This part holds one gearmotor and its wheel under the chassis plate of a 55 kg indoor serving robot, and the whole drive must come out downward with the robot's shells in place. From the centre of the fixing pattern on the plate's underside (x outward, z up), the plate has M5 threads at x ±26, y ±56 and 4 mm dowels at x 0, y ±56; its edge is at x 38, and a window 94 mm wide in y runs inward from there. The gearhead's 90 mm square face stands at x 44, centred at z 58.5, with four M6 threads on a 104 mm circle; its shaft, with a boss of 36 mm, is at z 40.5. The wheel's inner face is at x 54 and its middle at x 70, and the floor is 22 mm below the plate. The wheel may push up with 270 N and drive with 3.9 N m; 300 are needed a year.

The gearhead's face is upright and the plate is level, so an L does the job: 4.76 mm S235, laser-cut and bent once. Its foot bears on the plate from below, so four screws release the drive downward, and two 4.1 mm holes find the dowels again.

At the outer screws, 270 N acts on a lever of 44 mm. That is 11.9 N m on 119 mm of net width, or about 26 MPa.

The upright's outer face comes to x 48.8. With M6 button heads 3.3 mm high, 1.9 mm is left to the wheel, so there is no room for a much thicker plate. The foot is 130 mm wide to reach the screws. From shaft height upward the upright is 94 mm wide, just over the gearhead's width. The foot is cut out 88 mm wide between its two toes. A hole of 36.4 mm clears the boss.

The model, in FreeCAD:

```python
"""Drive bracket. An L that carries gearmotor and wheel. Its toes bear on the base plate from below, so four screws let the whole drive down inside the skirt."""

import FreeCAD as App
import Part
from FreeCAD import Vector
from math import cos, radians, sin

T7 = 4.76
CLEAR = {3: 3.4, 4: 4.5, 5: 5.5, 6: 6.6, 2.9: 3.2}  # clearance holes
BASE_Z = 22
WHEEL_D = 125
GEAR_X = 174
GEAR_W = 90
GEAR_OFFSET = 18
GEAR_PCD = 104
GEAR_BOSS_D = 36
BRACKET_X, BRACKET_W, BRACKET_TOE, BRACKET_GAP, BRACKET_SCREWS, DOWEL_D = 130, 130, 36, (56, 88), (52, 112), 4
AXLE_Z = WHEEL_D / 2

X, Y, Z = Vector(1, 0, 0), Vector(0, 1, 0), Vector(0, 0, 1)


def grid(w, h):
    return [Vector(i * w / 2, j * h / 2, 0) for j in (-1, 1) for i in (-1, 1)]


def ring(centre, pcd, count=4, start=45):
    """Places on a circle about a crosswise axis."""
    angles = [radians(start + 360 * i / count) for i in range(count)]
    return [centre + Vector(0, pcd / 2 * sin(a), pcd / 2 * cos(a)) for a in angles]


def holes(shape, places, d, axis, reach=8):
    """Holes through the walls that lie within reach of each place."""
    return shape.cut([Part.makeCylinder(d / 2, 2 * reach, p - axis * reach, axis) for p in places])


def folded(x, top, t, width):
    """A sheet, t thick, folded up at x with an inside radius of t."""
    y = -width / 2
    inner, outer = x - t / 2, x + t / 2
    centre = Vector(inner - t, y, t)
    diagonal = Vector(sin(radians(45)), 0, -cos(radians(45)))

    def line(a, b):
        return Part.LineSegment(a, b).toShape()

    def bend(r):
        return Part.Arc(centre - Z * r, centre + diagonal * r, centre + X * r).toShape()

    section = Part.Wire([
        line(Vector(-BRACKET_TOE, y, -t), centre - Z * (2 * t)),
        bend(2 * t),
        line(centre + X * (2 * t), Vector(outer, y, top)),
        line(Vector(outer, y, top), Vector(inner, y, top)),
        line(Vector(inner, y, top), centre + X * t),
        bend(t),
        line(centre - Z * t, Vector(-BRACKET_TOE, y, 0)),
        line(Vector(-BRACKET_TOE, y, 0), Vector(-BRACKET_TOE, y, -t)),
    ])
    return Part.Face(section).extrude(Y * width)


DOWEL_HOLES = [Vector(0, s * BRACKET_SCREWS[1] / 2, 0) for s in (-1, 1)]

x, axle = GEAR_X - BRACKET_X + T7 / 2, AXLE_Z - BASE_Z
top = axle + GEAR_OFFSET + GEAR_W / 2
bracket = folded(x, top, T7, BRACKET_W)

half = [(BRACKET_W / 2, -T7), (BRACKET_W / 2, 4 * T7), (GEAR_W / 2 + 2, axle), (GEAR_W / 2 + 2, top)]
outline = [Vector(-2 * x, y, z) for y, z in half + [(-y, z) for y, z in half[::-1]]]
bracket = bracket.common(Part.Face(Part.makePolygon(outline + outline[:1])).extrude(X * (4 * x)))

gap = Part.makeBox(2 * BRACKET_GAP[0], BRACKET_GAP[1], T7,
                   Vector(-BRACKET_TOE - BRACKET_GAP[0], -BRACKET_GAP[1] / 2, -T7))
gap = gap.makeFillet(10, [e for e in gap.Edges if abs(e.CenterOfMass.z + T7 / 2) < 0.01])
bracket = bracket.cut(gap).removeSplitter()

# top corners of the wall and end corners of the toes
corners = [e for e in bracket.Edges if abs(e.Length - T7) < 0.01
           and (abs(e.CenterOfMass.z - top) < 0.01 or abs(e.CenterOfMass.x + BRACKET_TOE) < 0.01)]
bracket = bracket.makeFillet(5, corners)

bracket = holes(bracket, [Vector(x, 0, axle)], GEAR_BOSS_D + 0.4, X)
bracket = holes(bracket, ring(Vector(x, 0, axle + GEAR_OFFSET), GEAR_PCD), CLEAR[6], X)
bracket = holes(bracket, grid(*BRACKET_SCREWS), CLEAR[5], Z)
bracket = holes(bracket, DOWEL_HOLES, DOWEL_D + 0.1, Z)

result = bracket
Part.show(result)
```
